- Port half of a toy boat's gearbox. The gear train is built up in it, then a second half closes it blind at the middle plane.
- Datum: wheel axle at the middle plane; x aft, h up, y to port. Outer face at y 18.
- Output journal: 5.6 mm, on the axle.
- Two steel pins, 2.5 mm, at x ±10.05, h 4.47, ending at y 17. The front pin's gear ends at y 12.7, the rear one's at y 7.7. A wheel passes 2.2 mm from the rear pin's axis at y 11.1 to 12.7.
- Motor carrier: port face at y 3.1, top at h 13.7; needs a stop.
- End covers hook on at x ±19.9, h −4.8 and 21.4.
- A neck's 6 × 3.6 mm key is trapped at the seam, in a deck at h 17.
- Two 0.8 mm motor leads pass up through the deck's rear edge, at x 16.4, y ±1.
- Eight outside holes for 3.2 mm click pegs.
- Gear forces up to 2.5 N; splashes.
- 100,000 a year.

Everything is located from one wall, so the plate is a single ABS moulding, parted at the wall's inner face. The wall is 1.4 mm thick. Half the deck and half the floor, 1.35 mm thick, grow from it to the seam with 0.6° of draft and rooted with 0.6 mm radii.

The pins sit in blind posts whose faces at y 12.8 leave the front gear 0.1 mm of play at that end. The rear gear ends 5 mm further in, so a sleeve round its pin reaches to y 7.8. It is 2.35 mm in outer radius and would foul the wheel passing at 2.2 mm, so it is open over 120° on that side.

A rib under the deck ends at y 3.1 and stops the motor carrier. Two 2.4 mm dowels stand 7 mm past the seam to guide the blind closing. Barbed tabs, 3.8 mm wide, take the covers. The journal runs in a plain 5.72 mm bore, 2.2 mm long with its boss.

CAD program (FreeCAD, mm):

```python
"""Port plate. The gearbox is built up in this half."""

import math
import FreeCAD as App
import Part
from FreeCAD import Vector

HOLE = 3.2
GRIP = 3.7
BARB_L = 1.1
SLIP = 0.04  # pilots and seats that go together by hand
BOSS = 5.2
LEAD_IN = 0.3
DRAFT = 0.6
LEAN = math.tan(math.radians(DRAFT))
WALL = 1.4
BODY_HALF = 18  # half its length and half its width
PLATE_BOTTOM, PLATE_TOP, DECK_TOP, DECK_T = -10.5, 26.5, 17, 1.35
PLATE_INSIDE = BODY_HALF - WALL
BOSS_END = 14.5
PLATE_HOLES = [(side * x, h) for side in (1, -1) for x, h in ((14.8, -6), (7, 7.2), (10.2, 22.6), (13, 18.8))]
PEG_REACH = BODY_HALF - GRIP - BARB_L  # gears and motor stay inside the tips of pegs in these holes
PLATE_POSTS = [(side * 10, -6.8) for side in (1, -1)]
PORT_POST_D = 3.6
DOWEL_D = 2.4
DOWEL_L = 7
SHELF_L = 2 * BODY_HALF - 1.2  # of deck and floor
ROOT_R, WEB_R = 0.6, 0.7  # inside corners: where deck, floor and posts grow from the wall, and where they meet each other
MOUNT_RIB = (1.3, 3.8)  # under the port half of the deck: the motor mount stops on it
TAB_HEIGHTS, TAB_W, TAB_T, TAB_BARB, TAB_LUG = (-4.8, 21.4), 3.8, 1.2, 0.7, 1.7
TAB_DRAW = 0.3  # the barb's back leans, so a cover's arm drops in that much early and draws it home
LEAD_NOTCH = (3, 4.4)  # in the deck's rear edge
COVER_DEPTH = 3.2
COVER_T = 1.35
COVER_X = BODY_HALF + COVER_DEPTH
MODULE = 0.5
PINION_TEETH = 10
WHEEL_TEETH = 34
CENTRES = MODULE * (PINION_TEETH + WHEEL_TEETH) / 2
GEAR_T = 1.6
GEAR_PITCH = 2.5
FIRST_GEAR_Y = 3.6
THRUST_R = 2.05
END_PLAY = 0.1
PIN_ANGLE = 24  # from the axle up to each gear pin
SHAFT_D = 2.5
GEAR_PIN_Y = 17
SOCKET_D = 5.6
SOCKET_PLAY = 0.12
MOTOR_L = 15
MOTOR_BACK_Y = 0.1 - PEG_REACH
MOTOR_FACE_Y = MOTOR_BACK_Y + MOTOR_L
MOUNT_T = 1.2
PIN_POST_R = 2.4
SLEEVE_ARC = 240  # a thrust sleeve is open toward the wheel that passes it
FOOT_KEY = (6, 3.6)  # trapped between the halves of the deck
ORIGIN, X_DIR, Z_DIR = Vector(0, 0, 0), Vector(1, 0, 0), Vector(0, 0, 1)


def polar(r, angle, start=(0, 0)):
    return start[0] + r * math.cos(math.radians(angle)), start[1] + r * math.sin(math.radians(angle))


REAR_PIN, FRONT_PIN = polar(CENTRES, PIN_ANGLE), polar(CENTRES, 180 - PIN_ANGLE)
STEPPED_L = GEAR_PITCH + GEAR_T
GREEN_GEAR_Y = FIRST_GEAR_Y + 2 * GEAR_PITCH


def polygon(points):
    """A flat face from its corners."""
    return Part.Face(Part.makePolygon(points + points[:1]))


def turned(outline):
    """A round solid along z from its (radius, z) outline."""
    points = [(0, outline[0][1])] + outline + [(0, outline[-1][1])]
    return polygon([Vector(r, 0, z) for r, z in points]).revolve(ORIGIN, Z_DIR, 360)


def pin_seat(depth):
    """A hole below z = 0 that a gear pin slips into, with its lead-in."""
    r = (SHAFT_D + SLIP) / 2
    return turned([(r, -depth), (r + depth * LEAN, -LEAD_IN), (r + LEAD_IN, 0)])


def thrust_sleeve(length):
    """A part of a tube round a gear pin, standing on z = 0 and open toward -x."""
    bore, lean = SHAFT_D / 2 + 0.05, length * LEAN
    outline = [(bore, 0), (PIN_POST_R - 0.05, 0), (PIN_POST_R - 0.05 - lean, length - LEAD_IN), (THRUST_R, length), (bore + lean + 0.2, length), (bore + lean, length - 0.2)]
    profile = polygon([Vector(r, 0, z) for r, z in outline])
    return profile.revolve(ORIGIN, Z_DIR, SLEEVE_ARC).rotated(ORIGIN, Z_DIR, -SLEEVE_ARC / 2)


def plate_outline(bottom, top, inset=0):
    """The outline of a side plate as a solid from z = bottom to z = top. Inset, it has sharp corners."""
    x, low, high, peak = BODY_HALF - inset, PLATE_BOTTOM + inset, PLATE_TOP - inset, PLATE_TOP + 2 - inset
    shift = inset * math.tan(math.radians(22.5))  # of the corners of the 45 degree slopes
    half = [(x, low), (x, high), (9 - shift, high), (7 - shift, peak)]
    points = half + [(-px, py) for px, py in reversed(half)]
    solid = polygon([Vector(px, py, bottom) for px, py in points]).extrude(Vector(0, 0, top - bottom))
    if not inset:
        middle = (bottom + top) / 2
        corners = [e for e in solid.Edges if abs(abs(e.CenterOfMass.x) - BODY_HALF) < 0.01 and abs(e.CenterOfMass.z - middle) < 0.01]
        solid = solid.makeFillet(0.6, corners)
    return solid.cut(Part.makeCylinder(4.3 + inset, top - bottom, Vector(0, PLATE_TOP + 3, bottom)))


def section_edges(z, steps):
    """A closed outline at height z. Each step is the end of a line, or a middle and an end of an arc."""
    edges, start = [], Vector(*steps[-1][-1], z)
    for step in steps:
        points = [Vector(*p, z) for p in step]
        curve = Part.Arc(start, *points) if len(points) == 2 else Part.LineSegment(start, points[0])
        edges.append(curve.toShape())
        start = points[-1]
    return edges


def plate_deck(z, ribbed=False):
    """The section of half the deck at height z, with or without the rib under it."""
    inset = (PLATE_INSIDE - z) * LEAN
    x, low, high = SHELF_L / 2 - inset, DECK_TOP - DECK_T + inset, DECK_TOP - inset
    steps = [[(-x, low)]]
    if ribbed:
        rib_x, rib_low = MOUNT_RIB[0] / 2 - inset, DECK_TOP - DECK_T / 2 - MOUNT_RIB[1] + inset
        web_x, web_y, r = MOUNT_RIB[0] / 2 + WEB_R, DECK_TOP - DECK_T - WEB_R, WEB_R + inset
        steps += [
            [(-web_x, low)],
            [polar(r, 45, (-web_x, web_y)), (-rib_x, web_y)],
            [(-rib_x, rib_low)],
            [(rib_x, rib_low)],
            [(rib_x, web_y)],
            [polar(r, 135, (web_x, web_y)), (web_x, low)],
        ]
    steps += [[(x, low)], [(x, high)], [(-x, high)]]
    return section_edges(z, steps)


def plate_floor(z, post_d):
    """The section of half the floor at height z, with the two posts across the body, each blended into it."""
    inset = (PLATE_INSIDE - z) * LEAN
    x, low, top = SHELF_L / 2 - inset, PLATE_BOTTOM + inset, PLATE_BOTTOM + DECK_T - inset
    web_y = PLATE_BOTTOM + DECK_T + WEB_R
    web_r, post_r = WEB_R + inset, post_d / 2 - inset
    steps = [[(x, low)], [(x, top)]]
    for post_x, height in PLATE_POSTS:
        reach = math.sqrt((post_d / 2 + WEB_R) ** 2 - (height - web_y) ** 2)
        angle = math.degrees(math.atan2(height - web_y, reach))
        left, right = (post_x - reach, web_y), (post_x + reach, web_y)
        steps += [
            [(right[0], top)],
            [polar(web_r, 225 - angle / 2, right), polar(post_r, -angle, (post_x, height))],
            [(post_x, height + post_r), polar(post_r, 180 + angle, (post_x, height))],
            [polar(web_r, angle / 2 - 45, left), (left[0], top)],
        ]
    steps += [[(-x, top)], [(-x, low)]]
    return section_edges(z, steps)


def inboard(section, size, end=0):
    """What grows from a side plate's wall as far as z = end, with its draft."""
    near, far = section(PLATE_INSIDE, size), section(end, size)
    faces = [Part.Face(Part.Wire(near)), Part.Face(Part.Wire(far))]
    for a, b in zip(near, far):
        if isinstance(a.Curve, Part.Circle):
            faces += Part.makeLoft([Part.Wire([a]), Part.Wire([b])], False, True).Faces
        else:
            faces.append(polygon([v.Point for v in a.Vertexes + b.Vertexes[::-1]]))
    return Part.Solid(Part.Shell(faces))


def plate_shell(standing):
    """What both side plates share, with the deck, floor and posts that stand on the wall. The origin is on the axle at the boat's middle, z points outboard."""
    plate = plate_outline(PLATE_INSIDE, BODY_HALF)
    for solid in standing:
        plate = plate.fuse(solid).removeSplitter()
    roots = []
    for e in plate.Edges:
        c = e.CenterOfMass
        if abs(c.z - PLATE_INSIDE) < 0.01 and abs(c.x) < SHELF_L / 2 - 0.1 and PLATE_BOTTOM + 0.1 < c.y < DECK_TOP + 0.1:
            roots.append(e)
    plate = plate.makeFillet(ROOT_R, roots)

    # flange along the top edge
    flange = plate_outline(BOSS_END, PLATE_INSIDE).cut(plate_outline(BOSS_END, PLATE_INSIDE, DECK_T))
    flange = flange.common(Part.makeBox(2 * BODY_HALF, 8, PLATE_INSIDE - BOSS_END, Vector(-BODY_HALF, PLATE_TOP - 2.6, BOSS_END)))
    parts = [flange]
    for x, h in PLATE_HOLES:
        parts.append(Part.makeCylinder(BOSS / 2, PLATE_INSIDE - BOSS_END, Vector(x, h, BOSS_END)))
    # plain bearing of the output socket
    parts.append(Part.makeCylinder(SOCKET_D / 2 + 1.2, 0.8, Vector(0, 0, PLATE_INSIDE - 0.8)))
    for side in (1, -1):  # barbed tabs for the covers
        for height in TAB_HEIGHTS:
            root, catch, end = BODY_HALF - 1.6, COVER_X - COVER_T + 0.05, COVER_X - 0.1
            low, barb = PLATE_INSIDE - TAB_T, BODY_HALF - COVER_T + TAB_BARB
            corners = [(root, low), (end, low), (end, PLATE_INSIDE), (catch + TAB_DRAW + 0.05, barb), (catch + TAB_DRAW, barb), (catch, PLATE_INSIDE), (root, PLATE_INSIDE)]
            profile = polygon([Vector(side * x, height - TAB_W / 2, z) for x, z in corners])
            parts.append(profile.extrude(Vector(0, TAB_W, 0)))
            # a lug behind the cover's stiff rim keeps the halves together
            lug_l = catch - 0.2 - root
            parts.append(Part.makeBox(lug_l, TAB_LUG, TAB_T, Vector(side * (root + catch - 0.2) / 2 - lug_l / 2, height + TAB_W / 2, low)))
        # a key that a cover's boss strikes if it is upside down
        parts.append(Part.makeBox(2.6, DECK_T - 0.2, 2.6, Vector(side * (BODY_HALF + 0.3) - 1.3, DECK_TOP - DECK_T + 0.1, PLATE_INSIDE - 2.6)))
    plate = plate.multiFuse(parts).removeSplitter()

    r = (SOCKET_D + SOCKET_PLAY) / 2
    socket = turned([(r + 0.25, PLATE_INSIDE - 0.8), (r, PLATE_INSIDE - 0.8 + 0.25), (r, PLATE_INSIDE - 0.8 + 3)])
    plate = plate.cut(socket)
    key_l, key_w, key_h = FOOT_KEY[0] + SLIP, 2 * DECK_T + 1, FOOT_KEY[1] + SLIP
    return plate.cut(Part.makeBox(key_l, key_w, key_h, Vector(-key_l / 2, DECK_TOP - key_w / 2, -key_h / 2)))


def plate_bores():
    """The peg holes of a side plate, as solids."""
    bore = turned([(HOLE / 2, BOSS_END - BODY_HALF), (HOLE / 2, -LEAD_IN), (HOLE / 2 + LEAD_IN, 0)])
    return [bore.translated(Vector(x, h, BODY_HALF)) for x, h in PLATE_HOLES]


seat = GREEN_GEAR_Y + STEPPED_L + END_PLAY
deck, rib, floor = inboard(plate_deck, False), inboard(plate_deck, True, MOTOR_FACE_Y + MOUNT_T), inboard(plate_floor, PORT_POST_D)
post = turned([(THRUST_R, seat), (PIN_POST_R - 0.04, seat + 0.5), (PIN_POST_R, PLATE_INSIDE)])  # for a gear pin
plate = plate_shell([deck, rib, floor, post.translated(Vector(*REAR_PIN, 0)), post.translated(Vector(*FRONT_PIN, 0))])

dowel = Part.makeCone(DOWEL_D / 2 - DOWEL_L * LEAN, DOWEL_D / 2, DOWEL_L, Vector(0, 0, -DOWEL_L))
dowel = dowel.makeChamfer(0.5, [e for e in dowel.Edges if abs(e.CenterOfMass.z + DOWEL_L) < 0.01])
for x, h in PLATE_POSTS:
    plate = plate.fuse(dowel.translated(Vector(x, h, 0))).removeSplitter()

for pin in (REAR_PIN, FRONT_PIN):  # seats of the gear pins
    hole = pin_seat(GEAR_PIN_Y + 0.05 - seat).rotated(ORIGIN, X_DIR, 180)
    plate = plate.cut(hole.translated(Vector(*pin, seat)))

# the first gear's thrust sleeve
sleeve = thrust_sleeve(GREEN_GEAR_Y - FIRST_GEAR_Y + 0.5).rotated(ORIGIN, X_DIR, 180).rotated(ORIGIN, Z_DIR, PIN_ANGLE)
plate = plate.fuse(sleeve.translated(Vector(*REAR_PIN, seat + 0.5))).removeSplitter()

for bore in plate_bores():
    plate = plate.cut(bore)
notch_w = 2 * DECK_T + 1
plate = plate.cut(Part.makeBox(2 * LEAD_NOTCH[0], notch_w, LEAD_NOTCH[1], Vector(BODY_HALF - LEAD_NOTCH[0], DECK_TOP - notch_w / 2, -LEAD_NOTCH[1] / 2)))

result = plate.removeSplitter()
Part.show(result)
```
